This piece sits between a skateboard's deck and the flat top of each truck, and lifts the deck clear of the wheels. The truck's top face is 58 mm wide. Along the board it runs from 38 mm on one side of the screw pattern's centre to 56 mm on the other, with 8 mm corners. Four M5 screws pass through, at 41.3 mm across and 54 mm along.

At full lean a wheel rises 4.3 mm above that top face, and I want at least 5 mm of air left under the deck. The screws' length allows up to 15 mm of pad. A hard landing squeezes the pad with 4 kN. Expect rain and grit. We need 400 a year.

The wheel's rise plus the air asks for at least 9.3 mm, so I take 10 mm, a thickness that sheet comes in. Black polypropylene is hard enough to hold the truck steady, and takes up no water. Over the 58 x 94 mm face, 4 kN is only about 0.7 MPa.

The outline follows the truck's top face, corners included, so that nothing sticks out and the whole face is supported. A laser cuts it from sheet, which needs no tooling for 400 pieces. The four holes are 5.3 mm, too narrow for our laser in this thickness, so they are drilled in a jig.

The part in OpenSCAD (millimetres):

```openscad
// Riser pad.

$fn = 96;

pattern = [41.3, 54];  // standard four-hole truck pattern
screw_hole = 5.3;
pad_t = 10;  // a hard riser, which keeps the wheels off the deck at full swing
flange_w = 58;
flange_ends = [-38, 56];
flange_r = 8;

eps = 0.01;

module flange() {
    linear_extrude(pad_t)
        translate([0, (flange_ends[0] + flange_ends[1]) / 2])
            offset(r = flange_r)
                square([flange_w - 2 * flange_r,
                        flange_ends[1] - flange_ends[0] - 2 * flange_r], center = true);
}

module screw_holes() {
    for (x = [-1, 1], y = [-1, 1])
        translate([x * pattern[0] / 2, y * pattern[1] / 2, -eps])
            cylinder(d = screw_hole, h = pad_t + 2 * eps);
}

difference() {
    flange();
    screw_holes();
}
```
